Two long track beams of a gantry stand side by side on columns. A cross member near each end keeps them at their distance. Design the plain length between its end flanges.

- The flanges' inner faces are 2,840 mm apart. Each flange is 220 mm wide along the track and 156 mm high.
- Four M10 screws hold each flange, 35 mm either side of its centre and 63 mm above and below it. Their 16 mm heads lie on this member's side.
- Worst load: the bridge meets the end stop of one beam first, with 11 kN. Half of this passes to the other beam through two such members, so each carries 2.75 kN across its length, horizontally, with both ends held.
- Several 6 mm cables must run through it from flange to flange.
- Indoor use. Quantity: 40 a year.

Cables have to pass inside and the ends are welded to flanges, so a hollow section cut to 2,840 mm does everything. I choose rectangular tube, 200 × 100 × 4 mm in S235.

It lies flat because the load is horizontal. With both ends held, 2.75 kN bends it by about 2.1 mm and gives 3.9 kN m, or 33 MPa. The same tube on edge would bend three times as far.

The height of 100 mm comes from the flange screws: their heads begin 55 mm from the centre, which leaves 5 mm for the weld above and below the tube.

Sawing is the only step before welding. There are no holes, as the flanges carry all the fastenings.

The model, in CadQuery:

```python
"""Tie."""

import cadquery as cq

SPAN = 3150
BEAM = 250
TIE_W = 200
TIE_H = 100
TIE_WALL = 4
TIE_R = 10
TIE_FLANGE_T = 12
TIE_PAD_T = 15
TIE_SHIM_T = 3  # picked from 1 to 5, to set the rails' gauge
TIE_FACE = BEAM / 2 + TIE_PAD_T + TIE_SHIM_T + TIE_FLANGE_T
TIE_L = SPAN - 2 * TIE_FACE


def box_tube(plane, w, h, wall, r, length):
    """Hollow section, centred on the plane."""
    section = (
        cq.Sketch()
        .rect(w, h)
        .vertices()
        .fillet(r)
        .reset()
    )
    bore = (
        cq.Sketch()
        .rect(w - 2 * wall, h - 2 * wall)
        .vertices()
        .fillet(r - wall)
        .reset()
    )
    outer = cq.Workplane(plane).placeSketch(section).extrude(length / 2, both=True)
    inner = cq.Workplane(plane).placeSketch(bore).extrude(length / 2, both=True)
    return outer.cut(inner)


result = box_tube("YZ", TIE_W, TIE_H, TIE_WALL, TIE_R, TIE_L)
```
